Each side of a robot's wrist has a belt drive that must be closed to IP65 and opened for service. One design has to fit both sides.

Origin where the tilt axis meets the flat joint face; X points to the tool.

- Joint face of the body: R53.8 about the origin in front, sides at y = ±53.8 back to x = −186, then narrowing to ±46 at x = −222, where the two corners are rounded to about R5.
- M4 threads, 9 deep: x = −16, −58, −100, −142 and −184 at y = ±48.5, and (40, ±29).
- Inside: a pulley 31 across at the origin, and a second at x = −132.5 on one side of the wrist or x = −195 on the other. The second can be moved 2 either way along X. With their screws they stand 13.4 above the joint.
- The wrist passes close to glass and hoses, so nothing may catch.
- 800 a year.

The joint and the pulleys are symmetrical about X. If I leave room for both pulley positions, one cover fits both sides, and one pattern serves all 800 a year. A sand casting in A356 gives the rounded shape that sheet metal would need welding for.

The cover is 21 high with a 4 mm wall, so its inside is 17 deep and clears the pulley screws by 3.6. The outer edge is rounded with R12, or R6 at the rear, and 3° of draft lets it leave the mould. Its outline stays just within the body's edge. Left sharp, the two upright edges at the rear would overhang the body's rounded corners by about 1.3 mm and could catch a hose. R6 takes 1.7 mm off each corner, and runs on over the top of the rear wall, so that no sharp edge is left there.

Twelve bosses, 13 across at the joint, carry the M4 x 16 screws. The heads bear 9 above the joint, in notches 8.4 wide milled through the rounded edge. A key reaches them from outside, they stand proud by less than 0.5 mm, and 7 mm of thread is engaged. The joint face is milled flat and bedded in silicone, which seals it and parts again for service.

The model, in CadQuery:

```python
"""Wrist cover."""

import math
import cadquery as cq

FOREARM = 925
CLEARANCE = {3: 3.4, 4: 4.5, 5: 5.5, 6: 6.6, 8: 9.0, 10: 11.0, 12: 13.5, 16: 18.0}


def polar(r, degrees):
    return r * math.cos(math.radians(degrees)), r * math.sin(math.radians(degrees))


FOREARM_X1 = 678
WRIST_X0 = FOREARM_X1 - FOREARM
WRIST_R = 55
WRIST_SEAM = 70
WRIST_SIDE = 91
WRIST_TAPER_X, WRIST_TAPER = -186, 0.22
SLOPE = ((-241, 50), (-203, WRIST_SIDE))  # the body's rear slope, as x and distance from the wrist's middle; the cover ends where it meets the joint
COVER_WALL = 4
COVER_ROW = [(-16 - 42 * k, side * 48.5) for k in range(5) for side in (-1, 1)]
COVER_NOSE = [polar(49.5, side * 36) for side in (-1, 1)]
COVER_BOLT, COVER_GRIP = 4, 9
NOTCH_W = 8.4  # the screw heads lie in notches in the rounded edge


def wrist_outline(inset=0, rear=WRIST_X0 + 4):
    """Wrist and covers from the side: round about the tilt axis, tapering to the rear."""
    r = WRIST_R - inset
    narrow = r - WRIST_TAPER * (WRIST_TAPER_X - rear)
    bend = math.atan(WRIST_TAPER)
    tangent = 60 * math.tan(bend / 2)
    x0, x1 = WRIST_TAPER_X - tangent * math.cos(bend), WRIST_TAPER_X + tangent
    y0 = r - tangent * math.sin(bend)
    return (
        cq.Workplane("XY")
        .moveTo(0, -r)
        .threePointArc((r, 0), (0, r))
        .lineTo(x1, r)
        .tangentArcPoint((x0, y0), relative=False)
        .lineTo(rear, narrow)
        .lineTo(rear, -narrow)
        .lineTo(x0, -y0)
        .tangentArcPoint((x1, -r), relative=False)
        .close()
    )


def slope_x(y):
    (x0, y0), (x1, y1) = SLOPE
    return x0 + (x1 - x0) * (y - y0) / (y1 - y0)


def cover_shell(wall):
    """A wrist cover, or with wall its hollow, which clears the pulley at x = -195 by 5 when that is moved fully back. Its joint face is z = 0."""
    return (
        wrist_outline(1.3 + wall, slope_x(WRIST_SEAM) + wall)
        .extrude(WRIST_SIDE - WRIST_SEAM - wall, taper=3)
        .faces(">Z").edges("not <X").fillet(12 - wall)  # all of the top but its rear edge
        .faces("<X").edges("not <Z").fillet(6 - wall)  # up both rear corners, and over the top between them
    )


def cover_casting():
    post = (
        cq.Workplane("XZ")
        .polyline([(0, -1), (13 / 2, -1), (15 / 2, 20), (0, 20)])
        .close()
        .revolve(360, (0, 0, 0), (0, 1, 0))
    )
    hollow = cover_shell(COVER_WALL)
    for x, y in COVER_ROW + COVER_NOSE:
        hollow = hollow.cut(post.translate((x, y, 0)))
    return cover_shell(0).cut(hollow)


def cover_notches():
    return [*(((x, y), (x, y + math.copysign(11, y))) for x, y in COVER_ROW), *(((x, y), (1.22 * x, 1.22 * y)) for x, y in COVER_NOSE)]


cover = cover_casting()
for (x0, y0), (x1, y1) in cover_notches():
    notch = (
        cq.Workplane("XY", origin=((x0 + x1) / 2, (y0 + y1) / 2, COVER_GRIP))
        .slot2D(math.hypot(x1 - x0, y1 - y0) + NOTCH_W, NOTCH_W, math.degrees(math.atan2(y1 - y0, x1 - x0)))
        .extrude(WRIST_SIDE - WRIST_SEAM - COVER_GRIP)
    )
    cover = cover.cut(notch)

holes = (
    cq.Workplane("XY")
    .pushPoints(COVER_ROW + COVER_NOSE)
    .circle(CLEARANCE[COVER_BOLT] / 2)
    .extrude(COVER_GRIP)
)

result = cover.cut(holes)
```
